A robot's lifting nut needs its bearing held 52 mm above the arm casting's pads, 600 a year, against 690 N in work and one 20 kN downward blow if the shaft falls. From the shaft's axis, with x toward the elbow, the bearing has a 66 mm body 12 mm deep, an 82 mm flange and six M4 screws on 74 mm from 30°; the pads offer an M5 thread at x = -52 on a front pad that ends at x = -47, M6 threads at x = 65 and 89, and 5 mm dowels at x = 77, the last two at y = ±53. Below it turn belted pulleys, 88 mm wide up to 13 mm above the pads and 65 mm wide from 17 to 34 mm, whose belts run toward +x, and the lift motor's sliding plate lies level with the bearing seat, its axis at x = 109 and its M5 screws at x = 105 and 129, y = ±53. Both belts are tightened against the bracket: two M4 screws in that plate push on its rear edge at x = 138, y = ±40, 43 mm above the pads, and two M5 screws in the lower belt's idler carrier push on its legs at x = 117, y = ±41, 26 mm above the pads. The carrier's hub, 48 mm wide and 38 mm high under a 2 mm retainer plate, reaches forward to x = 133.

A 20 kN blow should press on the casting, not pull on screws, so the bracket is a bridge with a foot ahead of the shaft and two legs behind. The front foot takes up to about 12 kN on 344 mm², or 35 MPa.

It is milled from 6061-T6 plate. The top is 16 mm thick with a 66 mm bore, wide enough for the upper pulley to pass through at assembly. A 15 mm arch clears the lower pulley by 2 mm. The legs stand 74 mm apart for the belts, and R3 blends ease the inner corners, save the square ones behind the legs. A 60 mm fork open at the rear leaves the motor's pulley room to slide.

One dowel enters a round hole and the other a 5.02 x 7 mm slot pointing at it, so a small error in their spacing can't jam the bracket. Feet, dowel features and the 66 mm bore are cut from below in one set-up.

The part in CadQuery (millimetres):

```python
"""Nut bracket. x = 0 is the elbow's axis, with the shaft's at x = -275; the finished part stands on the pads at z = 0."""

import math
import cadquery as cq

LINK_2 = 275
QUILL = (-LINK_2, 0)              # the shaft's axis, from the elbow's
LEAD_IN = 0.5
PITCH = {2.5: 0.45, 3: 0.5, 4: 0.7, 5: 0.8, 6: 1, 8: 1.25, 10: 1.5}
CLEAR = {2.5: 2.9, 3: 3.4, 4: 4.5, 5: 5.5, 6: 6.6, 8: 9, 10: 11}
HEAD = {2.5: 4.5, 3: 5.5, 4: 7, 5: 8.5, 6: 10, 8: 13, 10: 16}
DRILL_POINT, DRILL_PAST = 140, 2.5      # degrees; pitches drilled beyond a blind thread


def ring(diameter, count, first=0, centre=(0, 0)):
    """Evenly spaced places on a bolt circle."""
    turns = [math.radians(first + 360 * k / count) for k in range(count)]
    return [(centre[0] + diameter / 2 * math.cos(t), centre[1] + diameter / 2 * math.sin(t)) for t in turns]


def paired(*places):
    """Each place and its mirror image across the centre line."""
    return [(x, side * y) for x, y in places for side in (1, -1)]


NOSE_X = -291
PAD_Z = 292
PAD_Y = 53
NOSE_PAD_X = -322
NOSE_BOLT = (-327, 0)
DOWEL_D = 5
DOWEL_DEPTH = 6
SCREW_SEAT_Z = 344
SCREW_RING = (66, 82, 74)
J3_BELT = dict(pitch=5, large=40, small=22, length=375)


def pitch_d(teeth, pitch):
    return teeth * pitch / math.pi


def centres(pitch, large, small, length):
    """The distance at which a stock belt fits its two pulleys."""
    straight = length - pitch * (large + small) / 2
    return round((straight + math.sqrt(straight ** 2 - 2 * pitch_d(large - small, pitch) ** 2)) / 4, 1)


J3_MOTOR_X = QUILL[0] + centres(**J3_BELT)
BRACKET_H, BRACKET_T, BRACKET_W, BRACKET_NOSE_R, BRACKET_REAR = SCREW_SEAT_Z - PAD_Z, 16, 124, 41, -137
BRACKET_ARCH, BRACKET_BLEND, BRACKET_CBORE, BRACKET_TAP = 15, 3, 12, 12
FORK_W, FORK_X, FORK_R = 60, J3_MOTOR_X - 33, 9
BRACKET_LEG, BRACKET_GAP, BRACKET_BOLTS, BRACKET_DOWELS = (-218, -158), 74, paired((-210, PAD_Y), (-186, PAD_Y)), paired((-198, PAD_Y))
BRACKET_SLOT = (DOWEL_D + 0.02, 7)                    # width and length: it takes the second dowel, and points at the first one's round hole
PLATE_SLOTS = paired((-20, PAD_Y), (4, PAD_Y))


def spun(points):
    """A body of revolution from its half section (radius, z)."""
    return cq.Workplane("XZ").polyline(points).close().revolve(360, (0, 0, 0), (0, 1, 0))


def point_of(d):
    return d / 2 / math.tan(math.radians(DRILL_POINT / 2))


def tap(d, depth):
    """A blind tapped hole, down from the origin."""
    core, drilled = (d - PITCH[d]) / 2, depth + DRILL_PAST * PITCH[d]
    return spun([(0, 0), (d / 2, 0), (d / 2, -depth), (core, -depth), (core, -drilled), (0, -drilled - point_of(2 * core))])


def ream(d, depth):
    """A blind reamed hole, down from the origin."""
    pilot = round(d - 0.2, 1) / 2
    return spun([(0, 0), (d / 2, 0), (d / 2, -depth), (pilot, -depth), (pilot, -depth - 1), (0, -depth - 1 - point_of(2 * pilot))])


def seat(d, depth, edge):
    """A flat-bottomed seat with a lead-in, down from the origin."""
    return spun([(0, 0), (d / 2 + edge, 0), (d / 2, -edge), (d / 2, -depth), (0, -depth)])


def plan_of(outline):
    """A closed wire from corners and arcs; a positive radius turns clockwise."""
    plan = cq.Workplane("XY").moveTo(*outline[0])
    for b in outline[1:]:
        plan = plan.radiusArc(b[:2], b[2]) if len(b) > 2 else plan.lineTo(*b)
    return plan.close()


SCREW_RING_SCREWS = ring(SCREW_RING[2], 6, 30, QUILL)
J3_PLATE_SCREWS = [(J3_MOTOR_X - x, y) for x, y in PLATE_SLOTS]


def bracket_outline():
    """The nut bracket from above, clockwise from the nose."""
    half, fork, corner = BRACKET_W / 2, FORK_W / 2, (BRACKET_LEG[0], BRACKET_W / 2)
    turn_to = math.atan2(half, corner[0] - NOSE_X) + math.acos(BRACKET_NOSE_R / math.hypot(corner[0] - NOSE_X, half))
    a, tip = (NOSE_X + BRACKET_NOSE_R * math.cos(turn_to), BRACKET_NOSE_R * math.sin(turn_to)), (NOSE_X - BRACKET_NOSE_R, 0)
    return [tip, (*a, BRACKET_NOSE_R), corner, (BRACKET_REAR, half), (BRACKET_REAR, fork), (FORK_X + FORK_R, fork), (FORK_X, fork - FORK_R, -FORK_R),
            (FORK_X, FORK_R - fork), (FORK_X + FORK_R, -fork, -FORK_R), (BRACKET_REAR, -fork), (BRACKET_REAR, -half), (corner[0], -half), (a[0], -a[1]), (*tip, BRACKET_NOSE_R)]


BRACKET_UNDER, CHANNEL_RUN = BRACKET_H - BRACKET_T, BRACKET_LEG[1] - QUILL[0]


def bracket_hollow():
    """What is milled from under the bracket: the arch over the lower pulley, the channel for the upper pulley and both belts, and the room behind the legs."""
    channel = (
        cq.Workplane("XY", origin=(QUILL[0] + CHANNEL_RUN / 2, 0, 0))
        .slot2D(CHANNEL_RUN + BRACKET_GAP, BRACKET_GAP)
        .extrude(BRACKET_UNDER)
        .faces(">Z").edges().fillet(BRACKET_BLEND)
    )
    arch = (
        cq.Workplane("XY", origin=(NOSE_PAD_X, 0, 0))
        .box(BRACKET_LEG[0] - NOSE_PAD_X, 2 * BRACKET_W, BRACKET_ARCH, centered=(False, True, False))
        .edges("|Y and >Z").fillet(BRACKET_BLEND)
    )
    rear = (
        cq.Workplane("XY", origin=(BRACKET_LEG[1], 0, 0))
        .box(-BRACKET_LEG[1], 2 * BRACKET_W, BRACKET_UNDER, centered=(False, True, False))
    )
    return arch.union(rear).union(channel)


bracket = plan_of(bracket_outline()).extrude(BRACKET_H).cut(bracket_hollow())
bracket = bracket.cut(seat(SCREW_RING[0], BRACKET_T, LEAD_IN).translate((*QUILL, BRACKET_H)))
bracket = (
    bracket.faces(">Z").workplane(origin=(0, 0, BRACKET_H))
    .pushPoints(BRACKET_BOLTS).cboreHole(CLEAR[6], HEAD[6] + 1, BRACKET_CBORE)
    .pushPoints([NOSE_BOLT]).hole(CLEAR[5])
    .pushPoints(J3_PLATE_SCREWS[:2]).hole(5)
)
for d, places in ((4, SCREW_RING_SCREWS), (5, J3_PLATE_SCREWS[2:])):
    for x, y in places:
        bracket = bracket.cut(tap(d, BRACKET_TAP).translate((x, y, BRACKET_H)))

dowel_hole = ream(DOWEL_D, DOWEL_DEPTH + 1).rotate((0, 0, 0), (1, 0, 0), 180)
bracket = bracket.cut(dowel_hole.translate((*BRACKET_DOWELS[0], 0)))
dowel_slot = (
    cq.Workplane("XY")
    .center(*BRACKET_DOWELS[1])
    .slot2D(BRACKET_SLOT[1], BRACKET_SLOT[0], 90)
    .extrude(DOWEL_DEPTH + 1)
)
bracket = bracket.cut(dowel_slot)

result = bracket
```
